- Output wheel of a pan or tilt drive for a camera head. It must slip on its hub when somebody pushes the head.
- Datum: wheel axis, and the plane through the worm's axis, z = 0.
- Worm: hardened steel, one start, right-hand, module 1, pitch diameter 13, lead angle 4.4°, axis 36.59 from the wheel's. Ratio 60:1.
- Hub: sleeve 33.97 across; friction flange 48 across, with its face at z = −5.
- On the other side a friction plate, 50 across and 2.5 thick, and a disc spring, 50 across and 1.7 high, squeeze the wheel with 1,540 N. They must end at z = 5, where a clamping ring sits.
- Slip at about 8 N m, so up to 270 N on the teeth.
- Greased, in a closed head.
- 200 a year.

Bronze against a hardened worm is the pairing that slides without seizing, so the wheel is a phosphor bronze ring, turned from tube and hobbed with 60 teeth at the worm's lead angle.

It is 10 mm wide and fills the space between flange and clamping ring. Plate and spring need 4.2 mm of that, so they sink into a pocket 51 mm across. A web 5.8 mm thick remains between the two friction faces, and 3.3 mm of rim under the teeth. The 34 mm bore rides on the hub when the clutch slips.

With the full width carrying, a tooth sees 270 / (10 × 1 × 0.42) = 64 MPa. A wheel without a throat touches its worm on a narrower patch at first. I accept that, because it can be hobbed straight across, and run the pair in until the flanks bed.

The model, in CadQuery:

```python
"""Worm wheel. A ring that rides on its hub. It is hobbed without a throat, and run in with its worm until the flanks bed"""

import math
import cadquery as cq

MODULE = 1
WHEEL_TEETH = 60
WORM_PITCH_D = 13
WHEEL_W = 10
WHEEL_HUB_D = 34
LEAD_ANGLE = 4.4
WORM_CENTRES = (MODULE * WHEEL_TEETH / math.cos(math.radians(LEAD_ANGLE)) + WORM_PITCH_D) / 2
CLUTCH_PLATE_T = 2.5
DISC_SPRING = (50, 25.4, 1.25, 2.85, 1.7)  # DIN 2093 C: diameter, bore, thickness, free and fitted height
BOTH = (-1, 1)


def sin(degrees):
    return math.sin(math.radians(degrees))


def cos(degrees):
    return math.cos(math.radians(degrees))


def tan(degrees):
    return math.tan(math.radians(degrees))


WHEEL_PITCH_R, CLUTCH_Z = WORM_CENTRES - WORM_PITCH_D / 2, WHEEL_W / 2 - DISC_SPRING[-1] - CLUTCH_PLATE_T

pitch_r = WHEEL_PITCH_R
base_r, twist = pitch_r * cos(20), math.degrees(WHEEL_W * tan(LEAD_ANGLE) / pitch_r)


def flank_point(r, side, tooth):
    involute = lambda radius: math.degrees(math.tan(a := math.acos(base_r / radius)) - a)
    angle = 360 * tooth / WHEEL_TEETH - twist / 2 + side * (90 / WHEEL_TEETH + involute(pitch_r) - involute(r))
    return (r * cos(angle), r * sin(angle))


radii = (pitch_r - 1.25 * MODULE, pitch_r, pitch_r + MODULE)
teeth = cq.Workplane("XY", origin=(0, 0, -WHEEL_W / 2)).moveTo(*flank_point(radii[0], -1, 0))
for k in range(WHEEL_TEETH):
    rising, falling = ([flank_point(r, side, k) for r in radii] for side in BOTH)
    teeth = (
        teeth.threePointArc(rising[1], rising[2])
        .lineTo(*falling[2])
        .threePointArc(falling[1], falling[0])
    )
    if k < WHEEL_TEETH - 1:
        teeth = teeth.lineTo(*flank_point(radii[0], -1, k + 1))
wheel = teeth.close().twistExtrude(WHEEL_W, twist)

r, pocket, half = WHEEL_HUB_D / 2, DISC_SPRING[0] / 2 + 0.5, WHEEL_W / 2
bore = (
    cq.Workplane("XZ")
    .polyline([(0, -half), (r + 0.5, -half), (r, 0.5 - half), (r, CLUTCH_Z), (pocket, CLUTCH_Z), (pocket, half), (0, half)])
    .close()
    .revolve(360, (0, 0), (0, 1))
)

result = wheel.cut(bore)
```
